We need the rubbing piece of a small dry brake that holds a hand-pushed lift arm where it is left. It should give about 19 N m on a ground steel drum of 80 mm diameter, turned slowly by hand. It slides in a 14 mm hole that points at the drum's axis. A set screw's inner face lies 84 mm from the drum's surface, and between screw and pad sits a stack of fifteen disc springs, 11.1 mm high as set and 10.5 mm when flat, with a 6.2 mm bore, pressing with 1.6 kN. The springs have to stay centred. Grease is kept away by seals. One goes into each arm, sixty a year.

At a friction of 0.3, a force of 1.6 kN on a 40 mm radius gives 1,600 × 0.3 × 0.04 = 19 N m. Phenolic laminate runs dry on steel and doesn't score the drum. Over the pad's 152 mm² the pressure is about 10.5 MPa.

The pad is turned from rod to 13.9 mm, 0.1 under its hole. The springs take 11.1 of the 84 mm, and a washer between springs and screw takes 3, so the body is 69.9 mm long. A 6 mm stem on its end goes through the springs to centre them. Without the washer it would have to be shorter than the flat stack, or the screw could press on it. A 10 mm stem would then miss the last disc: it would end 1.1 mm short of the screw, and a disc is 10.5 / 15 = 0.7 mm thick, so that one would lie clear of the stem and could slip off centre. So the stem is 13 mm long and ends inside the washer, which is of hardened steel, 3 mm thick, 6.2 mm in the bore and 13.5 mm outside. Flat springs and washer are 13.5 mm high, so the screw can't reach the stem. One washer goes into each arm with the pad, and has to be added to the arm's parts list.

The front is milled to a 40 mm radius, so that it bears over nearly its full width from the first day. A flat end would touch along a line. That saddle also keeps the pad from turning in its hole.

The model, in CadQuery:

```python
"""Slew drag pad."""

import cadquery as cq

BREAK = 0.5
RUNNING_PLAY = 0.05
DRUM_D = 80
DRAG_REACH = 140
DRAG_SCREW_L = 16
DRAG_BORE = 14
DRAG_STEM_D, DRAG_STEM_L, DRAG_SADDLE = 6, 13, 0.5
SPRING_L = 11.1
DRAG_WASHER_T = 3  # between springs and screw; the stem ends inside it


def drag_pad(start, reach):
    """A pad that rubs at z = 0, under a set screw that ends at z = reach; its stem guides the disc springs and their washer."""
    d, length = DRAG_BORE - 2 * RUNNING_PLAY, reach - DRAG_SCREW_L - DRAG_WASHER_T - SPRING_L
    return (
        cq.Workplane("XY", origin=(0, 0, start))
        .circle(d / 2)
        .extrude(length - start)
        .faces(">Z")
        .edges()
        .chamfer(BREAK)
        .faces(">Z")
        .workplane()
        .circle(DRAG_STEM_D / 2)
        .extrude(DRAG_STEM_L)
        .faces(">Z")
        .edges()
        .chamfer(BREAK)
    )


drum = cq.Workplane("YZ", origin=(0, 0, -DRUM_D / 2)).circle(DRUM_D / 2).extrude(DRAG_BORE, both=True)

result = drag_pad(-DRAG_SADDLE, DRAG_REACH - DRUM_D / 2).cut(drum)
```
